A 5 mm feeler rod slides 11 mm each way along a frame, and this part, fixed at a 2 mm hole in the rod's underside, must work two switches, end the travel and keep the rod from turning; five are needed a year. From the rod's axis, a 6 mm square rail runs parallel with its underside 4 mm above and its front 1.5 mm forward, the 4 mm frame plate starts 4.5 mm behind, ends 4 mm below and has a notch 34 mm wide that runs from its lower edge to 3 mm above the axis, and the switch levers lie 12.3 to 15.5 mm behind, tripping when lifted to 0.8 mm below the axis and bottoming at 0.2 mm below. A spring of 6.6 mm outside diameter presses on each end, and the stops may take 8 N, all of it dry.

One milled block can do all three jobs, and acetal slides dry on the rail and under the levers.

The body is 12 mm long. In the 34 mm notch that leaves 11 mm each way, so its tongue meets the notch's ends as the stops. The tongue passes through the notch and reaches 15.8 mm behind the axis, past the full width of the levers. Its flat top lies 0.5 mm below the axis, midway between tripping and bottoming, so the levers slide onto it and are held there without strain.

Against turning, the block's top runs 0.1 mm under the rail, and a 2.7 mm lip rises 0.1 mm in front of it.

The block's end faces cover the springs. Below the rod it is deep enough for 6.5 mm of M3 thread. A dog-point screw there enters the rod's hole, so the stop load is not left to friction.

The model, in OpenSCAD:

```openscad
// Striker. It slides under and in front of the square rail, which keeps the rod from turning; the top of its tongue is the cam of the two switches.
//
// The rod's axis is Z, counted from one end of the block; +Y is up and +X points behind the rod.
// Only FRAME_BACK, FRAME_FRONT and FEELER_Y count from elsewhere: a line 17.5 behind the rod's axis, positive to the rear.

$fn = 96;

PLAY = 0.05;  // running fit
EDGE = 0.3;  // lead-in at one end of the rod's bore
FRAME_T = 4;
FRAME_BACK = -9;
FRAME_FRONT = FRAME_BACK - FRAME_T;
RAIL = 6;  // square stiffening rails
END_PLAY = 0.1;
FEELER_Y = -17.5;
FEELER_D = 5;
STRIKER_W = 12;
STRIKER_BLOCK = 8.6;
STRIKER_TOP = 3.9;
STRIKER_LOW = -9;
TONGUE_TOP = -0.5;
TONGUE_L = 11.5;
STRIKER_LIP = FRAME_FRONT - RAIL - END_PLAY - FEELER_Y;
STRIKER_LIP_TOP = 10;  // acetal, which slides dry on the rail and under the levers

eps = 0.01;
half = STRIKER_BLOCK / 2;

// The rod's bore, with a 45 degree lead-in at its upper end.
module bore() {
    sink = FEELER_D / 2 + EDGE;
    translate([0, 0, -eps])
        cylinder(h = STRIKER_W + 2 * eps, d = FEELER_D + PLAY);
    translate([0, 0, STRIKER_W - sink])
        cylinder(h = sink + eps, r1 = 0, r2 = sink + eps);
}

// A screw hole from the underside to the rod's axis.
module screw_hole() {
    translate([0, 0, STRIKER_W / 2])
        rotate([90, 0, 0])
            cylinder(h = -STRIKER_LOW + eps, d = 3);
}

module striker() {
    difference() {
        linear_extrude(STRIKER_W)
            polygon([
                [-half, STRIKER_LOW],
                [half + TONGUE_L, STRIKER_LOW],
                [half + TONGUE_L, TONGUE_TOP],
                [half, TONGUE_TOP],
                [half, STRIKER_TOP],
                [STRIKER_LIP, STRIKER_TOP],
                [STRIKER_LIP, STRIKER_LIP_TOP],
                [-half, STRIKER_LIP_TOP]
            ]);
        bore();
        screw_hole();
    }
}

striker();
```
